- Holds the outer ring of a crossed roller bearing up in its seat, at the elbow of a robot arm.
- Datum: the bearing's lower face, on the elbow's axis; sizes in mm.
- Bearing: 65 outside, 10 wide, up to 0.1 narrower. The inner ring, which turns, reaches a diameter of 51.5.
- The link's face round the bearing lies 0.25 above the datum, with six M3 threads on 70.5. The hollow there is 78 across.
- A belt runs underneath, its upper edge 3.5 below the datum.
- Tilting load: 10 N at 484 mm is 4.8 N m. The outer arm, estimated at 3 kg and 160 mm out, brings it to about 10 N m.
- The bearing must have no play in its seat.
- Two a robot, 600 a year; clean room air.

The bearing stands 0.25 proud of the link, and still 0.15 when it is 0.1 narrow. A flat ring across it therefore always presses on the bearing before it can reach the link.

With a bore of 58 it bears on the outer 3.5 of the fixed ring and stays 3.25 clear of the turning one. Outside it is 77.6, to drop into the 78 hollow.

The belt limits the thickness: 2.5 leaves 1.0 of air, and the six M3 screws are countersunk so that no head stands in the belt's way. Tightened to 0.4 N m, each pulls about 0.4 / (0.2 × 0.003) = 667 N, 4 kN in all. To stay seated all round under the tilt, the bearing needs roughly 4 × 10 / 0.061 = 656 N.

Stainless 304 is nearly three times as stiff as aluminium in this thin section. The ring is laser-cut, then ground on both faces to press evenly.

CAD program (CadQuery, mm):

```python
"""Elbow clamp ring."""

import cadquery as cq

CLEAR = {2.5: 2.9, 3: 3.4, 4: 4.5, 5: 5.5, 6: 6.6}
ELBOW_BEARING = dict(lip=58, ring=77.6, bolts=70.5)  # crossed rollers, size 4010
CLAMP_THICK = 2.5

b = ELBOW_BEARING

ring = (
    cq.Workplane("XY")
    .circle(b["ring"] / 2)
    .circle(b["lip"] / 2)
    .extrude(-CLAMP_THICK)
)

# Clearance holes for ISO 10642 screws.
size = 3
ring = (
    ring.faces("<Z")
    .workplane(origin=(0, 0, 0))
    .polarArray(b["bolts"] / 2, 0, 360, 6)
    .cskHole(CLEAR[size], 2 * 1.12 * size, 90)
)

result = ring
```
